- Passes a small gearmotor's torque to the gear on a robot's wheel shaft.
- Datum: the gearmotor's front face, on its shaft axis.
- Motor shaft: 3 mm, ending at 8 mm, with a flat 1.1 mm from the axis that starts at 3.32 mm. The gearhead must not be pressed on.
- Mating gear: 25 teeth, module 0.5, 20° pressure angle, profile shift −0.4. Its axis is 9.5 mm away. It spans 3.82 to 7.32 mm, with 2.5 mm of full-height tooth.
- The gears slide together endwise at assembly, unseen.
- Torque: 0.25 N m peak, both directions, at up to 210 rpm. Greased, inside a sealed hull.
- 2,000 a year.

Centre distance and module fix the tooth sum at 2 × 9.5 / 0.5 = 38, so this gear has 13 teeth. A profile shift of +0.4 balances the mate's −0.4 and keeps so few teeth from being undercut.

Peak tooth force is 0.25 N m / 3.25 mm = 77 N. Over 2.5 mm of full tooth, with a form factor of about 3, the root sees roughly 185 MPa. That is modest for 42CrMo4. The blank is turned, the bore broached and the teeth hobbed, then blackened.

The face is 4.5 mm wide, so it overlaps the mate by 0.5 mm at each end. The tips are chamfered by 0.5 mm there, which lets the teeth find each other.

The bore is 3.04 mm with a matching flat. The flat drives, and the small clearance takes retaining compound, so nothing is pressed. About 1.3 mm of steel remains between bore and tooth root.

The model, in CadQuery:

```python
"""Pinion. The flat drives it and retaining compound holds it; the gearhead would not bear a press.
Its axis is Z; z = 0 is the end toward the gearmotor, 3.32 mm from the gearmotor's front face."""

import math
import cadquery as cq

MODULE = 0.5
PINION_TEETH = 13
SHIFT = 0.4
BACKLASH = 0.05
PINION_W = 4.5
TOOTH_CHAMFER = 0.5
MOTOR_SHAFT_D = 3
MOTOR_FLAT = 1.1
PINION_PLAY = 0.04


def polar(r, degrees):
    return r * math.cos(math.radians(degrees)), r * math.sin(math.radians(degrees))


def gear_radii(teeth, shift):
    """Root and tip radius."""
    return MODULE * (teeth / 2 + shift - 1.25), MODULE * (teeth / 2 + shift + 1)


def gear_outline(teeth, shift):
    """20 degree involute teeth, the first on +X."""
    angle = math.radians(20)
    base, (root, tip) = MODULE * teeth / 2 * math.cos(angle), gear_radii(teeth, shift)
    involute = lambda r: math.tan(math.acos(base / r)) - math.acos(base / r)
    thick = MODULE * (math.pi / 2 + 2 * shift * math.tan(angle)) - BACKLASH
    half = lambda r: math.degrees(thick / (MODULE * teeth) + math.tan(angle) - angle - involute(max(r, base)))
    middle = (base + tip) / 2
    outline = cq.Workplane("XY").moveTo(*polar(root, -half(base)))
    for k in range(teeth):
        mid, step = 360 * k / teeth, 360 / teeth
        outline = (
            outline.lineTo(*polar(base, mid - half(base)))
            .threePointArc(polar(middle, mid - half(middle)), polar(tip, mid - half(tip)))
            .threePointArc(polar(tip, mid), polar(tip, mid + half(tip)))
            .threePointArc(polar(middle, mid + half(middle)), polar(base, mid + half(base)))
            .lineTo(*polar(root, mid + half(base)))
            .threePointArc(polar(root, mid + step / 2), polar(root, mid + step - half(base)))
        )
    return outline.close()


def toothed(teeth, shift, width):
    """The tips are chamfered, so that the teeth find each other when the gears slide together endwise."""
    outline, foot = gear_outline(teeth, shift), gear_radii(teeth, shift)[1] - TOOTH_CHAMFER
    envelope = (
        cq.Workplane("XZ")
        .polyline([(0, 0), (foot, 0), (foot + width / 2, width / 2), (foot, width), (0, width)])
        .close()
        .revolve(360, (0, 0), (0, 1))
    )
    return outline.extrude(width).intersect(envelope)


def flatted(d, flat):
    """A round with a flat toward +X."""
    return cq.Sketch().circle(d / 2).push([(flat + d / 2, 0)]).rect(d, d, mode="s").reset()


def pinion_bore():
    return flatted(MOTOR_SHAFT_D + PINION_PLAY, MOTOR_FLAT + PINION_PLAY / 2)


teeth = toothed(PINION_TEETH, SHIFT, PINION_W)
bore = cq.Workplane("XY").placeSketch(pinion_bore()).extrude(PINION_W)

result = teeth.cut(bore)
```
